Payload rails hang below a quadcopter's deck on upright plates. A bracket is needed to join each plate to the deck.

Datum: the rail's axis where it crosses the plate's rear face; z up, y along the rail, x across.
- The upright plate is 1.2 mm thick and 26 mm wide. Its rear face is y = 0, with M3 holes at x = ±7.5, z = 22 and 36.
- The deck's underside is at z = 70, with M3 holes at x = ±5, y = -10.5.
- A rubber ring round the rail, 18 mm across, reaches behind the plate and must stay free.
- In a hard landing the plate pulls down with 40 N.
- Nuts must be reachable with a spanner.
- It works outdoors, over wet grass. We need 4,000 a year.

Two flat faces at a right angle call for a plain angle, laser-cut and bent from 2 mm 5052-H32 and anodised against the wet. No tool has to be made for it.

The landing load acts 11 mm from the deck's screws: 40 N x 11.1 mm = 0.44 N m. The weakest section is the foot across its two 3.4 mm holes, 19.2 mm wide net, and it sees about 35 MPa.

The bracket is as wide as the plate, 26 mm. It ends at z = 17, which leaves 3.3 mm of metal under the lower holes and 8 mm above the rubber ring. The foot runs 16 mm back, and its inside bend radius of 2 mm stays clear of the nuts.

Its weak direction is along the rail. About 35 N there, 70 mm below the deck, would bring the foot to yield; a rib would help but needs a press tool.

The part in CadQuery (millimetres):

```python
"""Hanger bracket. From the rail's axis; the hanger plate lies on y = 0, the foot points to -y."""

import cadquery as cq

M3_CLEAR = 3.4
LOWER_Z = 395
RAIL_Z = 325
HANGER_W = 26
HANGER_SCREW_AT = [(x, z) for z in (22, 36) for x in (-7.5, 7.5)]  # from the rail
BRACKET_T, BRACKET_FOOT, BRACKET_LOW, BRACKET_SCREW_AT = 2, 16, 17, [(-5, 10.5), (5, 10.5)]

BRACKET_TOP = LOWER_Z - RAIL_Z

bend_z = BRACKET_TOP - 2 * BRACKET_T

# A bend of one thickness's radius, and the flange beyond it.
bracket = (
    cq.Workplane("YZ")
    .workplane(offset=-HANGER_W / 2)
    .moveTo(0, BRACKET_LOW)
    .lineTo(0, bend_z)
    .tangentArcPoint((-2 * BRACKET_T, BRACKET_TOP), relative=False)
    .lineTo(-BRACKET_FOOT, BRACKET_TOP)
    .lineTo(-BRACKET_FOOT, BRACKET_TOP - BRACKET_T)
    .lineTo(-2 * BRACKET_T, BRACKET_TOP - BRACKET_T)
    .tangentArcPoint((-BRACKET_T, bend_z), relative=False)
    .lineTo(-BRACKET_T, BRACKET_LOW)
    .close()
    .extrude(HANGER_W)
)

hanger_holes = cq.Workplane("XZ").pushPoints(HANGER_SCREW_AT).circle(M3_CLEAR / 2).extrude(BRACKET_T)
foot_holes = (
    cq.Workplane("XY", origin=(0, 0, BRACKET_TOP))
    .pushPoints([(x, -y) for x, y in BRACKET_SCREW_AT])
    .circle(M3_CLEAR / 2)
    .extrude(-BRACKET_T)
)

result = bracket.cut(hanger_holes).cut(foot_holes)
```
